The door of a rinsing bowl closes with an inflatable rubber ring. Inside the door, one ring-shaped part must hold that seal and clamp the window.

Datum: the door's inner face on the bowl's axis; depth runs into the bowl, mm.
- Window: 140 across, flush with the door's face, behind a 120 opening.
- Seal: 89 inside radius, 96.5 outside, 10.5 wide, open toward the axis. The door forms one side of its channel.
- Gas, up to 241 kPa, arrives through a 2.5 hole in the door at radius 87, on the hinge side.
- Twelve M4 screws from outside on radius 76, the first at 15°, each in a steel sleeve 6.35 across that reaches 1.5 past the door's face.
- Bowl mouth: radius 100. The hinge axis is 140 to the side and 9.5 outside the datum.
- Rotor parts begin at depth 22.
- Deionized water, nitrogen, 100 °C.
- 150 a year.

PVDF stands hot water and sheds little, and a ring of this size is quickly turned from a routed blank. It is 13 mm thick, which leaves 9 mm to the rotor.

The seal sits on a floor of 89 mm radius behind a 2.5 mm flange of 96 mm radius. Gas on the flange's 7 mm overhang gives 5.9 N·mm per mm of rim, or about 6 MPa at its root. Flange and seal swing past the mouth with about 3 mm to spare when cold; with the whole door at 100 °C, an estimated 0.5 mm is left.

Two O-ring grooves face the door. One seals on the window; the other, at about 82 mm radius, keeps the seal's gas from the screws. A notch 5 mm deep leads gas from the door's hole into the channel.

Threads cut in PVDF would creep, so the screws go into heat-set inserts. Their holes stop 2.3 mm short of the wet face. Each has a 6.5 mm mouth, 2.3 mm deep, which takes the insert's head and the sleeve's end and so centres the ring on the door.

The model, in FreeCAD:

```python
"""Seal carrier."""

import FreeCAD as App
import Part
from FreeCAD import Vector
from math import cos, radians, sin

O_RINGS = {"Window O-ring": (126, 2.5), "Carrier O-ring": (162, 2)}  # bore and cord
LIMITER_HOLE = 6.5
SIGHT_R = 60
CARRIER_T = 13
CARRIER_SCREW_R = 76
CARRIER_SCREW_COUNT = 12
SEAL_R, CARRIER_R = (89, 96.5), 96  # the empty seal swings past the mouth by 3.1 when cold, and by 0.5 with the whole door at 100 C
SEAL_FLANGE = 2.5
INSERT_D = 5.6
INSERT_HEAD = (6.3, 0.8)
INSERT_SUNK = 1.5
INSERT_HOLE_L = 10.7
Z = Vector(0, 0, 1)


def ring_of(radius, count, start=0):
    return [Vector(radius * cos(radians(start + k * 360 / count)), radius * sin(radians(start + k * 360 / count)), 0) for k in range(count)]


CARRIER_SCREWS = ring_of(CARRIER_SCREW_R, CARRIER_SCREW_COUNT, 180 / CARRIER_SCREW_COUNT)


def turned(points):
    """A section (r, z) revolved about z."""
    corners = [Vector(r, 0, z) for r, z in points]
    section = Part.Face(Part.makePolygon(corners + corners[:1]))
    return section.revolve(Vector(0, 0, 0), Z, 360)


def drill(places, way, d, depth):
    return [Part.makeCylinder(d / 2, depth, p, way) for p in places]


def groove_of(ring):
    """Inner radius, outer radius and depth of an O-ring's groove in a face."""
    bore, cord = O_RINGS[ring]
    return bore / 2 - 0.1, bore / 2 + 1.4 * cord - 0.1, 0.76 * cord


def face_groove(ring, z, way):
    inner, outer, depth = groove_of(ring)
    return turned([(inner, z), (outer, z), (outer, z + way * depth), (inner, z + way * depth)])


SEAL_PORT_X = 2 - SEAL_R[0]
SEAL_NOTCH = (3.175, 5)


def make_notch():
    r = SEAL_NOTCH[0] / 2
    x_out = -SEAL_R[0] - 2
    a, b = Vector(x_out, -r, 0), Vector(SEAL_PORT_X, -r, 0)
    c, d = Vector(SEAL_PORT_X, r, 0), Vector(x_out, r, 0)
    wire = Part.Wire([
        Part.LineSegment(a, b).toShape(),
        Part.Arc(b, Vector(SEAL_PORT_X + r, 0, 0), c).toShape(),
        Part.LineSegment(c, d).toShape(),
        Part.LineSegment(d, a).toShape(),
    ])
    return Part.Face(wire).extrude(Vector(0, 0, -SEAL_NOTCH[1]))


def make_seal_carrier():
    """Clamps the window; with the door it forms the seal's channel, which gas enters by the notch. z = 0 lies on the door; depth into the bowl runs along -z, and the hinge lies toward -x."""
    part = turned([(SIGHT_R, 0), (SEAL_R[0], 0), (SEAL_R[0], SEAL_FLANGE - CARRIER_T), (CARRIER_R, SEAL_FLANGE - CARRIER_T),
                   (CARRIER_R, 1 - CARRIER_T), (CARRIER_R - 1, -CARRIER_T), (SIGHT_R + 6, -CARRIER_T), (SIGHT_R, -4)])
    for ring in ("Window O-ring", "Carrier O-ring"):
        part = part.cut(face_groove(ring, 0, -1))
    part = part.cut(make_notch())
    part = part.cut(drill(CARRIER_SCREWS, -Z, INSERT_D, INSERT_HOLE_L))
    part = part.cut(drill(CARRIER_SCREWS, -Z, LIMITER_HOLE, INSERT_SUNK + INSERT_HEAD[1]))
    return part.removeSplitter()


result = make_seal_carrier()
Part.show(result)
```
